The last segment of a toy finger, 26 mm long, needs a middle board that turns on a 4 mm pin, takes the return band and carries the soft fingertip. From the pin's axis, the band comes from behind, doubled to 1.6 × 1.6 mm, with its front loop centred 3 mm behind and 7.4 mm up, and pulls with up to 4.4 N; the cover behind leaves a 6 mm slot above it. A 3 mm cross board, notched from above down to 0.5 mm over the axis, stands 11 mm ahead, and the finger's cord pulls it back with 15 N. The cover, 9 mm up, has a 5.92 × 2.92 mm slot centred 14 mm ahead. The pad is 3 mm foam with a 3.2 × 3 mm hole; it lies on a face 10.5 mm long that starts 15.5 mm ahead and 9 mm down and rises forward at 30°. It presses objects with about 5 N. Yearly need: 120,000.

The cord's 15 N and the fingertip's 5 N both act in the finger's plane, so a laser-cut board of 3 mm plywood takes them edge-on.

The cross board sits in a notch 6 mm deep. Its pull bears on 6 × 3 mm, under 1 MPa on average. At the rear, a horn 3 mm wide holds the band, and the eye turns on the pin with a 4.2 mm hole.

The underside follows the pad's slanted face. A dovetail peg grows from its middle, 3.6 mm wide at the root and 4.6 mm at the end. The foam's 3.2 mm hole stretches over it and closes behind it, so the pad holds without glue. The peg is 2 mm long in 3 mm foam, which leaves 1 mm between wood and object until something presses. The hole goes right through, so foam squeezed by a third lets the wood touch. The pad is 15.6 mm wide, but only this board and one at each side, all 3 mm thick, back it. Less the hole, that is 3 × 3 × 10.5 − 3.2 × 3 = 85 mm², on which the 5 N make 0.06 MPa, and more on a small object; the foam must give less than 1 mm under that, which is still to be tried.

A post 8 mm wide with a 6 mm tab reaches the cover. The front corners are rounded by 3 mm, because this end pokes people.

The part in FreeCAD (millimetres):

```python
"""Tip spine."""

import FreeCAD as App
import Part
from FreeCAD import Vector
import math

BOARD = 3  # the sheets are sorted to within 0.1, and the laser cuts to within 0.1
GRIP = 0.08  # a slot is so much smaller than its tab
BARB, BARB_L = 0.15, 1.2  # on both edges of a tab or notch: they bring the grip there to 0.38, and to 0.18 at the loose limit
LEAD_IN = 0.5  # on the corners of each tab
PIVOT_HOLE = 4.2
EYE_R = 5.5
DROP = 12  # a pivot lies so far under the top of its cap
UNDER = DROP - BOARD
SECOND = 25
TIP = 26
TIP_BELOW = 9
TIP_R = 3
SPINE_TAB = 6
SPINE_BACK = 14
TIP_TAB_BACK = 12
END_POST = 8
BAND = 1.6
BAND_WALL = 2 * 0.8
JOINT_SEAT = (-3, 7.4)  # stretched 50 to 115 %: the outer joints wait for 2.2 N of tendon, so the knuckle closes first and the finger wraps
SPINE_TOP = JOINT_SEAT[1] - BAND / 2
HORN_W, HORN_TOP = 3, 10
HALF_LAP = 0.5
TIP_GUIDE = SECOND - SPINE_BACK
PAD_L = 10.5
PAD_PEG = (3.6, 4.6)
PAD_PEG_DEEP = 2
PAD_TILT = 30  # towards the tip, so that the pads of thumb and index finger meet before the boards at their sides do


def seen(frame, x, y):
    """Where a point of the frame lies in the plane."""
    p = frame.multVec(Vector(x, y, 0))
    return p.x, p.y


def both_edges(edge):
    return [*edge, *[(-x, y) for x, y in reversed(edge)]]


def tab(x, y, width, reach=BOARD):
    """A tab that rises from (x, y), with lead-ins and barbs."""
    w, middle = width / 2, BOARD / 2
    edge = [(w, 0), (w, middle - BARB_L / 2), (w + BARB, middle), (w, middle + BARB_L / 2), (w, reach - LEAD_IN), (w - LEAD_IN, reach)]
    return [(x + u, y + v) for u, v in both_edges(edge)]


def notch(x, y, width, deep):
    """A slot, open below, with lead-ins that grips a board or neck between two barbs; (x, y) is its floor."""
    w, middle = (width - GRIP) / 2, (deep - LEAD_IN) / 2
    barb = [(-w, -middle - BARB_L / 2), (BARB - w, -middle), (-w, -middle + BARB_L / 2)]
    edge = [(-w - LEAD_IN, -deep), (-w, LEAD_IN - deep), *barb, (-w, 0)]
    return [(x + u, y + v) for u, v in both_edges(edge)]


def round_off(solid, corners, radius):
    middles = [Vector(x, y, BOARD / 2) for x, y in corners]
    edges = [e for e in solid.Edges if any(e.CenterOfMass.distanceToPoint(m) < 0.01 for m in middles)]
    return solid.makeFillet(radius, edges)


def guide_lap(x):
    return notch(x, HALF_LAP, BOARD, EYE_R + HALF_LAP)


def horn(seat, top=HORN_TOP):
    """The horn that takes the return band, down to the eye of the spine."""
    front, floor = seat[0] - BAND_WALL / 2, seat[1] - BAND / 2
    return [(front, floor), (front, top), (front - HORN_W, top), (front - HORN_W, floor), (-EYE_R, 0)]


def pad_seat(length):
    """The slanted underside of a fingertip; x runs along it from its middle."""
    corner = App.Placement(Vector(length - PAD_L, -TIP_BELOW, 0), App.Rotation(Vector(0, 0, 1), PAD_TILT))
    return corner * App.Placement(Vector(PAD_L / 2, 0, 0), App.Rotation())


def fingertip(length):
    return [seen(pad_seat(length), -PAD_L / 2, 0), seen(pad_seat(length), PAD_L / 2, 0), (length, 0)]


length = TIP

post = length - TIP_TAB_BACK
heel, *front = fingertip(length)
peg = both_edges([(-PAD_PEG[0] / 2, 0), (-PAD_PEG[1] / 2, -PAD_PEG_DEEP)])

outline = [
    (0, -EYE_R),
    *guide_lap(TIP_GUIDE),
    (length - PAD_L, -EYE_R),
    heel,
    *[seen(pad_seat(length), x, y) for x, y in peg],  # takes the pad
    *front,
    (length, SPINE_TOP),
    (post + END_POST / 2, SPINE_TOP),
    (post + END_POST / 2, UNDER),
    *tab(post, UNDER, SPINE_TAB),
    (post - END_POST / 2, UNDER),
    (post - END_POST / 2, SPINE_TOP),
    *horn(JOINT_SEAT),
]
edges = Part.makePolygon([Vector(x, y, 0) for x, y in outline]).Edges
eye = Part.Arc(
    Vector(-EYE_R, 0, 0),
    Vector(-EYE_R * math.sqrt(0.5), -EYE_R * math.sqrt(0.5), 0),
    Vector(0, -EYE_R, 0),
).toShape()

part = Part.Face(Part.Wire([*edges, eye])).extrude(Vector(0, 0, BOARD))
part = round_off(part, [(length, 0), (length, SPINE_TOP)], TIP_R)
part = round_off(part, [heel], LEAD_IN)
part = part.cut(Part.makeCylinder(PIVOT_HOLE / 2, BOARD + 2, Vector(0, 0, -1)))

result = part
Part.show(result)
```
